Design the piece that holds a brake pin and its solenoid on the rear plate of a robot's joint motor. Take the plate's top and the pin's axis as datum.

- The pin has a 4.96 mm stem and a 12 mm head, with a 0.5 mm radius between them. It slides along its axis; the head's top must stop at 5.2 mm.
- Arms of a brake star sweep past between 3.2 and 4.7 mm high. They come from the motor's side, end 3.2 mm from the pin's axis, and pass right across in front of it.
- The solenoid, 13 mm across, has an M8 × 0.75 nose, 4 mm long. Its shoulder belongs at 18.5 mm. It makes up to 2 W of heat.
- A circuit board lies at 20 mm, with a hole for the solenoid only.
- The plate is aluminium, 4.5 to 6 mm thick by joint size, and may be drilled.

A stop can knock the pin sideways with 900 N (estimated). We build 30,000 a year.

Pin and solenoid share one block, so they line up by machining and the circuit board takes no blow. It is 11 × 26 mm and 18.5 mm high, in 6061-T6, which also carries the coil's heat to the plate.

An extruded bar gives the stepped section; it is sawn to 26 mm and milled. The step lets the arms pass 0.5 mm below the metal. A 13 mm wide arch clears the pin's head, and its roof, at 5.2 mm, is the pin's stop.

The guide is reamed to 5 mm and is 7.2 mm long below the solenoid's thread. A countersink at its mouth makes room for the radius between the pin's stem and head.

Beside a 12 mm wide tower the block drops to 11.5 mm, which seats two M3 screws 19.6 mm apart. At about 2 kN each they hold some 600 N by friction, less than the worst knock. A hard stop may therefore shift the bracket by up to the holes' 0.4 mm of play; this is to be tested.

The part in build123d (millimetres):

```python
"""Solenoid bracket."""

import math
from dataclasses import dataclass
from build123d import *

PITCH = {3: 0.5, 4: 0.7, 5: 0.8, 6: 1, 8: 1.25}
CLEAR = {3: 3.4, 4: 4.5, 5: 5.5, 8: 8.5}
STAR_UP = 3.2
PIN_D = 5
PIN_HEAD = 12
PIN_IDLE = 0.4
PIN_STROKE = 2.4
NOSE_D = 8
NOSE_LONG = 4
NOSE_PITCH = 0.75
BRACKET, BRACKET_TOWER, BRACKET_RELIEF, BRACKET_BOLT = (11, 26, 18.5), 12, 3, (1.5, 9.8)
FITTING_GRIP = 11.5


def tan(degrees):
    return math.tan(math.radians(degrees))


UP, DOWN = (0, 0, 1), (0, 0, -1)


@dataclass
class Bore:
    """A drilled hole. With thread it is tapped so deep, d being the thread's size; sink is a counterbore's diameter and depth, cone a countersink's diameter."""

    at: tuple
    along: tuple
    d: float
    depth: float
    thread: float = 0
    fine: float = 0
    sink: tuple = None
    cone: float = 0
    reamed: bool = False

    @property
    def pitch(self):
        return self.fine or PITCH[self.d]

    @property
    def core(self):
        return round(self.d - self.pitch, 1) if self.thread else self.d


def drill(bores):
    tools = []
    for b in bores:
        mouth, before = Plane(b.at, z_dir=b.along), Plane(b.at, z_dir=b.along).offset(-0.6 if b.sink else 0)
        tools.append(Solid.make_cylinder(b.core / 2, b.depth, mouth))
        if b.thread:
            tools.append(Solid.make_cylinder(b.d / 2, b.thread, mouth))
        if b.sink:
            tools.append(Solid.make_cylinder(b.sink[0] / 2, b.sink[1] + 0.6, before))
        if b.cone:
            tools.append(Solid.make_cone(b.cone / 2 + 1, 1, b.cone / 2, mouth.offset(-1)))
    add(tools, mode=Mode.SUBTRACT)


class Round(float):
    """The radius of a profile's corner."""


def corner_points(profile):
    """The points of each corner of a closed profile, in which (r, z, c) has a chamfer c, and (r, z, Round(c)) a radius."""
    for before, here, after in zip(profile[-1:] + profile, profile, profile[1:] + profile):
        at = Vector(here[:2])
        a, b = ((Vector(other[:2]) - at).normalized() for other in (before, after))
        if len(here) == 2:
            points = [at]
        elif isinstance(here[2], Round):
            half = a.get_angle(b) / 2
            centre = at + (a + b).normalized() * (here[2] / math.sin(math.radians(half)))
            spoke = at + a * (here[2] / tan(half)) - centre
            points = [centre + spoke.rotate(Axis.Z, math.copysign(180 - 2 * half, b.cross(a).Z) * k / 6) for k in range(7)]
        else:
            points = [at + a * here[2], at + b * here[2]]
        yield [(p.X, p.Y) for p in points]


def outline(profile, plane=Plane.XZ):
    points = list(corner_points(profile))
    with BuildSketch(plane) as sketch:
        with BuildLine():
            for here, after in zip(points, points[1:] + points):
                if len(here) == 2:
                    Line(here)
                elif len(here) > 2:
                    ThreePointArc(here[::3])
                Line(here[-1], after[0])
        make_face()
    return sketch.sketch


BRACKET_ROOF = STAR_UP - PIN_IDLE + PIN_STROKE


def bracket_section():
    """Radius from the pin and height; the star's arms pass under the step."""
    half, high = BRACKET[0] / 2, BRACKET[2]
    return [(BRACKET_RELIEF - half, 0), (half, 0), (half, high), (-half, high), (-half, BRACKET_ROOF), (BRACKET_RELIEF - half, BRACKET_ROOF)]


def bracket_bores():
    """The pin's only guide, the solenoid's thread, and two screw holes."""
    x, y = BRACKET_BOLT
    return [Bore((0, 0, BRACKET_ROOF), UP, PIN_D, BRACKET[2] - BRACKET_ROOF, cone=PIN_D + 1.2, reamed=True),
            Bore((0, 0, BRACKET[2]), DOWN, NOSE_D, NOSE_LONG + 1.5, thread=NOSE_LONG + 0.3, fine=NOSE_PITCH),
            *(Bore((x, side * y, 0), UP, CLEAR[3], FITTING_GRIP) for side in (1, -1))]


with BuildPart() as bracket:
    extrude(outline(bracket_section()), BRACKET[1] / 2, both=True)
    Box(BRACKET[0], PIN_HEAD + 1, 2 * BRACKET_ROOF, mode=Mode.SUBTRACT)
    with Locations([(0, side * (BRACKET_TOWER + BRACKET[1]) / 2, FITTING_GRIP) for side in (1, -1)]):
        Box(*BRACKET, align=(Align.CENTER, Align.CENTER, Align.MIN), mode=Mode.SUBTRACT)
    drill(bracket_bores())

result = bracket.part
```
